A fuse slides down into a slotted steel plate behind a switch cover. This part keeps it from sliding back up, until a thumb releases it.

- Datum: the plate's front face, and the fuse's middle height y = 0.
- Fuse lug: upper face at y = 34, free to drop 1 mm; head 9 to 11 mm high above the plate. Going in, it pushes the latch aside.
- Bearings: slots 4.4 mm wide, open towards the plate, at y = 54, 12.5 mm above it, from 15 to 18.7 mm either side of centre.
- Return spring: 5.5 mm outside, standing on the plate at y = 64.5, 17.5 mm long when fitted.
- Thumb opening: radius 8 mm about y = 63, its bevelled edge 20 mm above the plate; cover face 19.5 mm above the plate at the window, rising to 22 mm at the opening's top.
- Collar behind the opening: 14.5 mm above the plate. It stops the rocker at rest.
- A sliding window, up to y = 59.5, has its rear face 17.3 mm above the plate. Nothing may touch it.
- 36,000 a year; up to +55 °C.

Thumb and lug lie on opposite sides of the bearings, so a rocker does the job in one piece: pressing one end lifts the other. It is injection moulded in PA6-GF30 V0, with a tool parted through its 4 mm trunnions.

At rest the nose stands 0.2 mm above the lug and reaches down to 7.2 mm from the plate, so it covers even a 9 mm head by 1.8 mm. Turned 13 degrees, all of it stands at least 11.4 mm from the plate and clears an 11 mm head. On the way its corner swings 0.3 mm below the lug's upper face and pushes the fuse down by as much, which its 1 mm of room allows. A heel on each foot then meets the plate and ends the stroke, but for the play in the bearings.

Each heel overlaps its foot. Started 0.5 mm further out, it would leave a wedge-shaped gap 0.3 mm wide and 2.7 mm deep between them, and the steel that forms it would be a knife edge that soon breaks.

The feet rock on the plate, which keeps the trunnions in their open slots without another part.

The front of the nose is sloped, from 11.5 mm above the plate at the tip to 14.5 mm at y = 45. Without this its corner would rise to 18.9 mm and strike the window. The slope is this deep because the thumb may press on: the button lies outside the heels, so the rocker tips over their ends until the trunnions have taken up their 0.2 mm of play. At 15.4 degrees a nose sloped only from 12.5 mm at the tip would reach 18.0 mm, 0.7 mm too far. This one reaches 17.0 mm, so it stays 0.3 mm behind the window, and it still holds an 11 mm head.

The thumb button is 9.5 mm across at its root and stands 0.5 mm proud of the opening's edge. A tapered pocket behind it takes the spring.

The part in build123d (millimetres):

```python
"""Release button. x runs across, y up from the fuse's middle and z forward; the plate's front face is at z = 25.5 (SEAT_BACK)."""

from functools import cache
from math import cos, radians, sin
from build123d import *

DRAFT = 0.55
FACE = 45
SEAT_BACK = 25.5
NOSE = (34.2, 32.7)
MOUTH = 15
BUTTON_Y, BUTTON_D, ROCKER, ROCKER_FRONT, PRESS = 64.5, 9.5, (54, 38), 40, 13
SPRING_D = 5.5
SPRING_L = 17.5


def rect(x0, x1, y0, y1):
    return [(x0, y0), (x1, y0), (x1, y1), (x0, y1)]


def both(side):
    """The whole of a symmetric outline, from its right side."""
    return [(-x, y) for x, y in reversed(side)] + list(side)


def drafted(sketch, amount, mode=Mode.ADD, angle=DRAFT):
    """Extrudes a sketch, narrowing it by the draft."""
    plane = sketch.workplanes[0]
    way = plane.z_dir * amount
    blocks = [Solid.extrude(face, way) for face in sketch.sketch.faces()]
    if angle:
        blocks = [b.draft(b.faces() - b.faces().filter_by(plane), Plane(plane.origin, z_dir=way), angle) for b in blocks]
    add(blocks, mode=mode)


def wall(outline, root, tip, mode=Mode.ADD, angle=DRAFT):
    """A drafted wall or pocket from z = root to z = tip."""
    with BuildSketch(Plane.XY.offset(root)) as plan:
        Polygon(*outline, align=None)
    drafted(plan, tip - root, mode, angle)


def across(outline, x0, x1, mode=Mode.ADD):
    """A side view (y, z), extruded from x0 to x1."""
    with BuildSketch(Plane.YZ.offset(x0)) as side:
        Polygon(*outline, align=None)
    extrude(side.sketch, x1 - x0, dir=(1, 0, 0), mode=mode)


def posts(places, d, root, tip, mode=Mode.ADD, angle=DRAFT):
    """Round bosses or holes, d across at the root."""
    with BuildSketch(Plane.XY.offset(root)) as plan:
        with Locations(*places):
            Circle(d / 2)
    drafted(plan, tip - root, mode, angle)


CUT, KEEP = Mode.SUBTRACT, Mode.INTERSECT


@cache
def make_release_button():
    """A rocker: pressing the button lifts the nose off the fuse's upper grip lug."""
    y, z = ROCKER
    reach = z - SEAT_BACK
    with BuildPart() as button:
        with BuildSketch(Plane.YZ):  # foot that rocks on the lug plate; its heel ends the stroke
            with Locations(ROCKER):
                Circle(reach - 0.1)
                Polygon((-3, 0), (-2, -reach), (3, -reach), (3, 0), align=None, mode=KEEP)
                a = radians(PRESS)
                heel = [(u * cos(a) + reach * sin(a), u * sin(a) - reach * cos(a)) for u in (0, 5)]
                Polygon((2, 0), *heel, (heel[1][0] + 0.4, 0), align=None)
        extrude(amount=12)
        wall(rect(7, 9, 0, 80), z, 0, KEEP)
        with BuildSketch(Plane.YZ.offset(12)):
            with Locations(ROCKER):
                Circle(2)
        extrude(amount=6.3)
        mirror(about=Plane.YZ)
        wall(both([(2, 40), (12, 49.5), (14.6, 51), (14.6, 56), (9.5, 62), (4, 73)]), z, ROCKER_FRONT, angle=0)
        tip, low = NOSE
        with BuildPart():  # pressed, all of the nose stands over 11 from the lug plate
            across([(tip + 0.1, low), (tip + 1.8, low), (42, 35), (50, 36.4), (51, z), (51, ROCKER_FRONT), (tip, ROCKER_FRONT), (tip, z)], -2, 2)
            wall(rect(-1.3, 1.3, 0, 80), ROCKER_FRONT, 0, KEEP)
        across([(tip, z - 1), (45, ROCKER_FRONT), (tip, ROCKER_FRONT)], -MOUTH, MOUTH, CUT)  # and stays behind the window, even tipped to 15.4 degrees
        posts([(0, BUTTON_Y)], BUTTON_D, ROCKER_FRONT, FACE + 1, angle=2)
        fillet(edges().group_by(Axis.Z)[-1], 2.5)
        posts([(0, BUTTON_Y)], SPRING_D + 1.2, z, SEAT_BACK + SPRING_L, CUT, 4)
    return button.part


result = make_release_button()
```
